- Bed of a positioning slide, 910 mm between its end plates. Datum: centre of the underside; x along, y across, z up.
- Machine bed: M6 bolts from below, rows at y = ±48, anywhere along x.
- Two rails, 15 wide, 846 long, at y = ±48 on z = 20; 17 M4 screws each, 50 pitch. The +y rail is the straightness reference; the other needs 0.5 of sideways freedom.
- End supports on z = 20: M4 at x = ±449 and +440, y = ±39.5; M5 at ±435, ±48; 4 mm dowels at ±431, ±39.5, entering 6.
- End plates: M5 at (y, z) = (±33.5, 9) and (±61, 18).
- Moving parts: guide blocks out to y = ±65; nut down to z = 6, within y = ±27 below the rails; table edge at z = 37.
- Limit switches on M3 screws, anywhere along both sides.
- 2,000 N down, 2,000 N thrust. Width 160 and mass 5 kg at most. 600 a year.

Most of what is asked runs the full length, so I extrude it in 6063-T6; 600 a year carries the die. The section, about 1,800 mm², weighs 4.4 kg; steel would be near 13.

A 56 mm trough with a 4 mm floor leaves the nut 2 mm. Ledges carry the rails, and 4 mm walls stand 1 mm outside the blocks. T-slots under the rails take M6 square nuts, and smaller slots in the sides take M3 nuts, which enter through a 6.6 mm hole near the tail because the end plates close the slots. The end plates' screw ports are slit open, so the die needs no hollow core.

Seats, shoulder and dowel holes are machined in one set-up, which puts the supports in line with the reference rail. That rail gets a 2 mm high shoulder; the opposite one is milled 0.5 mm further back. Rail screw holes run out into the T-slots. Dowel holes are reamed to 4.03, a slip fit, and masked during anodising.

The model, in CadQuery:

```python
"""Base."""

import math
import cadquery as cq

PITCH = {3: 0.5, 4: 0.7, 5: 0.8, 6: 1.0}
THREAD_DEPTH = {3: 8, 4: 10, 5: 12, 6: 8}  # blind threads
BASE_L, WIDTH, BASE_H, WALL = 910, 140, 36, 4
TROUGH_W, SEAT_Z, SHOULDER_H = 56, 20, 2
RAIL_PLAY = 0.5  # the front rail is aligned to the rear one
FOOT_SLOT = (6.5, 3, 10.5, 5.8)  # mouth, lip, width, height: takes DIN 557 M6 square nuts
SIDE_SLOT, SIDE_SLOT_Z = (3.4, 1.5, 5.7, 3), 9  # takes ISO 4032 M3 nuts for limit switches
ENTRY_D, ENTRY_FROM_END, ENTRY_DEPTH = 6.6, 6, SIDE_SLOT[1] + SIDE_SLOT[3]  # those nuts go in where the slot widens at the tail
LINE_Z = 29
PORTS = [(side * y, z) for side in (1, -1) for y, z in ((33.5, 9), (61, 18))]  # M5 screw ports
PORT_SLIT = 2.4
END = BASE_L / 2
RAIL_W = 15
RAIL_Y = 48
RAIL_PITCH = 50
RAIL_HOLES = 17
RAIL_XS = [(k - (RAIL_HOLES - 1) / 2) * RAIL_PITCH for k in range(RAIL_HOLES)]
FOOT_M5 = [(20, side * RAIL_Y) for side in (1, -1)]
FIXED_M4 = [(6, side * 39.5) for side in (1, -1)]
TAIL_M4 = FIXED_M4 + [(15, y) for _, y in FIXED_M4]
FOOT_DOWELS = [(24, y) for _, y in FIXED_M4]  # under the feet; they set both bores in line, parallel to the master rail
DOWEL_L = 14
DOWEL_IN = 8
DOWEL_CORE = 3.8
DOWEL_SLIP = 4.03
DOWEL_SOCKET = DOWEL_L - DOWEL_IN + 1  # reamed depth in the base


def symmetric(half):
    return half + [(-y, z) for y, z in reversed(half)]


def drilled(tapped):
    """Depth of the core hole under a blind thread."""
    return THREAD_DEPTH[tapped] + 3 * PITCH[tapped]


def blind_hole(d, depth, mouth_d=0, mouth_depth=0, point=140):
    """A drilled hole with its point, and a tapped or reamed mouth, down from z = 0."""
    mouth = [(mouth_d / 2, 0), (mouth_d / 2, -mouth_depth), (d / 2, -mouth_depth)] if mouth_d else [(d / 2, 0)]
    return turned([(0, 0), *mouth, (d / 2, -depth), (0, -depth - d / 2 / math.tan(math.radians(point / 2)))])


def tapped_hole(m):
    return blind_hole(m - PITCH[m], drilled(m), m, THREAD_DEPTH[m])


def dowel_hole(d, depth):
    return blind_hole(DOWEL_CORE, depth + 2, d, depth)


def turned(profile):
    """A solid of revolution about z from (radius, z) corners."""
    return cq.Workplane("XZ").polyline(profile).close().revolve(360, (0, 0, 0), (0, 1, 0))


def section_plane():
    """The extrusion's section plane, at its -x end."""
    return cq.Workplane("YZ", origin=(-END, 0, 0))


def nut_slot(mouth, lip, w, h):
    """A T-slot along the base, open at z = 0 and going up."""
    cavity = section_plane().center(0, lip + h / 2).rect(w, h).extrude(BASE_L).edges("|X").fillet(0.4)
    return cavity.union(section_plane().rect(mouth, 2 * lip).extrude(BASE_L))


def extrusion():
    """The plain extrusion, with its slots, lines and screw ports."""
    side, shoulder, ledge = WIDTH / 2, RAIL_Y + RAIL_W / 2, SEAT_Z + SHOULDER_H
    body = (
        section_plane()
        .polyline(symmetric([(side - 1.5, 0), (side, 1.5), (side, BASE_H), (side - WALL, BASE_H), (side - WALL, ledge), (shoulder, ledge),
                             (shoulder, SEAT_Z), (TROUGH_W / 2, SEAT_Z), (TROUGH_W / 2, WALL)]))
        .close()
        .extrude(BASE_L)
    )
    body = body.edges("|X").filter(lambda e: abs(e.Center().z - WALL) < 1e-4).fillet(3)
    body = body.faces(">Z").edges("|X").fillet(1)
    for s in (1, -1):
        body = body.cut(nut_slot(*FOOT_SLOT).translate((0, s * RAIL_Y, 0)))
        body = body.cut(nut_slot(*SIDE_SLOT).rotate((0, 0, 0), (1, 0, 0), s * 90).translate((0, s * side, SIDE_SLOT_Z)))
        body = body.cut(section_plane().center(s * side, LINE_Z).circle(0.6).extrude(BASE_L))
    for y, z in PORTS:
        body = body.cut(section_plane().center(y, z).circle((5 - PITCH[5]) / 2).extrude(BASE_L))
        if abs(y) > RAIL_Y:
            slit = section_plane().center(y, z + 5).rect(PORT_SLIT, 10)
        else:
            slit = section_plane().center(y - math.copysign(5, y), z).rect(10, PORT_SLIT)
        body = body.cut(slit.extrude(BASE_L))
    return body


def on_base(fixed, tail):
    """Holes of the two housings, as they lie on the base."""
    return [(x - END, y) for x, y in fixed] + [(END - x, -y) for x, y in tail]


RAIL_SCREWS = [(s * x, s * RAIL_Y) for s in (1, -1) for x in RAIL_XS]
BASE_M4, BASE_M5, BASE_DOWELS = on_base(FIXED_M4, TAIL_M4), on_base(FOOT_M5, FOOT_M5), on_base(FOOT_DOWELS, FOOT_DOWELS)

base = extrusion().cut(
    cq.Workplane("XY")
    .box(BASE_L, RAIL_W, SHOULDER_H, centered=(True, True, False))
    .translate((0, -RAIL_Y - RAIL_PLAY, SEAT_Z))
)
for m, points in ((4, RAIL_SCREWS), (5, BASE_M5)):
    base = base.cut(
        cq.Workplane("XY", origin=(0, 0, SEAT_Z)).pushPoints(points).circle(m / 2).extrude(-(SEAT_Z - FOOT_SLOT[1] - 1))
    )
for hole, points in ((tapped_hole(4), BASE_M4), (dowel_hole(DOWEL_SLIP, DOWEL_SOCKET), BASE_DOWELS)):
    for x, y in points:
        base = base.cut(hole.translate((x, y, SEAT_Z)))
for x in (-END, END - THREAD_DEPTH[5]):
    base = base.cut(cq.Workplane("YZ", origin=(x, 0, 0)).pushPoints(PORTS).circle(5 / 2).extrude(THREAD_DEPTH[5]))
for s in (1, -1):
    base = base.cut(
        blind_hole(ENTRY_D, ENTRY_DEPTH, point=118)
        .rotate((0, 0, 0), (1, 0, 0), -s * 90)
        .translate((END - ENTRY_FROM_END, s * WIDTH / 2, SIDE_SLOT_Z))
    )

result = base
```
